This part joins the waist of a life-size figure to its shoulders and neck, and leads the head's cables upward. Heights are from its foot.

- At 0 it stands on the base of a stainless waist fork, flat over 26 × 36 mm.
- At 234.5 mm two shoulder bars, 16 mm in diameter, enter from left and right. Their inner ends stay 16 mm apart so that cables pass between them.
- At 244.5 mm it carries a neck plate with a central 16 mm hole.
- At 205.5 mm cables with plugs enter from the rear, through a rubber grommet for a 16 mm hole, and leave at the top.
- A person may push with 45 N at the shoulders, in any direction.
- It is joined for good to fork, bars and plate, all stainless, and buried in foam indoors.
- Yearly need: 300.

Cables must rise through the middle, so the spine is a tube. I take 25 × 2 mm in stainless 304, which welds to all its neighbours. Its 21 mm bore leaves the plugs room to turn upward from the side entry. The length is 244.5 mm.

The push bends it most at the foot: 45 × 0.2345 = 10.6 N m, or 14 MPa on a section modulus of 770 mm³. That leaves plenty for the holes, which lie near the top where the moment is small.

A 16.2 mm hole runs right across at 234.5 mm. It gives the shoulder bars 0.2 mm of play and sets their height, but it can't keep them in line: each bar sits in only one 2 mm wall, where that play lets it tilt by some 3°. So a jig must hold both bars straight while they are welded. The cable entry is a 16 mm hole through the rear wall only, so the front stays whole at that height. The tube is sawn to length and drilled.

CAD program (CadQuery, mm):

```python
"""Spine."""

import cadquery as cq

HIP_Z, SHOULDER_Z = 1040, 1405
SPINE_TOP, LOOM_ENTRY_Z = 1415, 1376
LEG_TUBE, LEG_WALL, LEG_T, LEG_REACH = 25, 2, 3, 26.5
ARM_TUBE = 16
BOLT_PLAY = 0.2
WAIST_Z = HIP_Z + LEG_TUBE / 2 + 2 * (LEG_REACH + LEG_T)  # midway between the waist's two axes
NECK_GROMMET_HOLE = 16
LEG_BASE = LEG_REACH + LEG_T  # from a fork's axis to the outside of its base
SPINE_FOOT = WAIST_Z + 2 * LEG_BASE

blank = (
    cq.Workplane("XY")
    .circle(LEG_TUBE / 2)
    .circle(LEG_TUBE / 2 - LEG_WALL)
    .extrude(SPINE_TOP - SPINE_FOOT)
)

shoulder_hole = (
    cq.Workplane("YZ", origin=(0, 0, SHOULDER_Z - SPINE_FOOT))
    .circle((ARM_TUBE + BOLT_PLAY) / 2)
    .extrude(LEG_TUBE / 2 + 1, both=True)
)

# through the +Y wall only
loom_entry = (
    cq.Workplane("XZ", origin=(0, 0, LOOM_ENTRY_Z - SPINE_FOOT))
    .circle(NECK_GROMMET_HOLE / 2)
    .extrude(-LEG_TUBE)
)

spine = blank.cut(shoulder_hole).cut(loom_entry)

result = spine
```
